A drone's drop-in battery has a hollow plastic head on top of its case, and this part closes the head from below. From the pack's centre, the head covers 284 x 118 mm, plus a nose 80 mm wide that reaches 90 mm to the rear. The case under it is 260 x 118 mm over its ribs, with a soft seal whose window is 232 x 105 mm; wiring comes up through that. M5 screws pass at (±124, ±51). Under the nose hangs the power plug, 64 x 22 mm, centred 76 mm to the rear, with M4 screws 26 mm to either side and leads entering its top over a width of 37 mm. The pack weighs 13 kg and hangs by its ends on two steps, 46 mm wide, from 130 mm out; landings reach 2 g. Spray gets everywhere. Yearly need: 500.

The head overhangs the case at both ends and at the nose, and the pack hangs by the two ends. Plastic there would wear on the steps, so I make a floor of 2 mm 5052-H32, bonded under the head all round.

At 2 g each end carries 13 × 9.81 × 2 / 2 = 128 N. The pack hangs on the M5 screws, 102 mm apart across each end, and the step pushes up between them. Even with no help from the head, the strip of floor there, 30 x 2 mm, would bend with 128 × (102 − 46 / 2) / 4 = 2,530 N mm. That is 2,530 N mm / 20 mm³ = 126 MPa, and 5052-H32 yields at 160 MPa or more.

The outline is the head's own. A window of 224 x 95 mm passes the wiring and is smaller than the seal's by 4 mm at each end and 5 mm at each side, so the seal is backed everywhere. A slot of 38 x 14 mm lets the leads into the plug, and the metal round it carries the plug between its two screws. The plug is also bonded to the floor round the slot, and the head round each screw hole, or spray would get in there.

It is flat, so a laser cuts it complete, holes included. Powder coating protects it from the spray.

The part in CadQuery (millimetres):

```python
"""Head floor. Bonded under the head all round, it closes the shoulders and the nose. It rests on the two steps and carries the plug."""

import cadquery as cq

SIDES = (1, -1)
CLEAR = {3: 3.4, 4: 4.5, 5: 5.5, 6: 6.6}


def four(x, y):
    return [(i * x, j * y) for i in SIDES for j in SIDES]


def paired(points):
    """Points and their mirror images across x = 0."""
    return [*points, *[(-x, *rest) for x, *rest in reversed(points) if x]]


REAR_CROSS_Y = 283
PACK_Y = 207
PACK_D = 118
PACK_PLATE_T = 2
PACK_SCREWS = four(124, 51)
HEAD_W = 284
CELLS = 18
CELL = (12.8, 104, 236)
PLUG, PLUG_SCREW_X, NOSE_HALF = (64, 22, 22), 26, 40

CELL_ROOM = (CELLS * CELL[0] + 1.6, CELL[1] + 1)
PLUG_Y = REAR_CROSS_Y - PACK_Y
PLUG_SCREWS = [(k * PLUG_SCREW_X, PLUG_Y) for k in SIDES]


def head_outline():
    x, y, nose = HEAD_W / 2, PACK_D / 2, PLUG_Y + PLUG[1] / 2 + 3
    return paired([(x, -y), (x, y), (NOSE_HALF, y), (NOSE_HALF, nose)])


def window(width, depth, radius, y=0):
    """A rounded opening through the floor, centred on x = 0."""
    return cq.Workplane("XY").center(0, y).rect(width, depth).extrude(PACK_PLATE_T).edges("|Z").fillet(radius)


nose_roots = cq.selectors.BoxSelector(
    (-NOSE_HALF - 1, PACK_D / 2 - 1, 0), (NOSE_HALF + 1, PACK_D / 2 + 1, PACK_PLATE_T)
)

floor = (
    cq.Workplane("XY")
    .polyline(head_outline())
    .close()
    .extrude(PACK_PLATE_T)
    .edges("|Z and (<X or >X)")
    .fillet(8)
    .edges("|Z")
    .edges(nose_roots)
    .fillet(4)
    .edges("|Z and >Y")
    .fillet(7)
)
floor = floor.cut(window(CELL_ROOM[0] - 8, CELL_ROOM[1] - 10, 8))
floor = floor.cut(window(38, 14, 4, PLUG_Y))

for places, size in ((PACK_SCREWS, 5), (PLUG_SCREWS, 4)):
    floor = floor.cut(cq.Workplane("XY").pushPoints(places).circle(CLEAR[size] / 2).extrude(PACK_PLATE_T))

result = floor
```
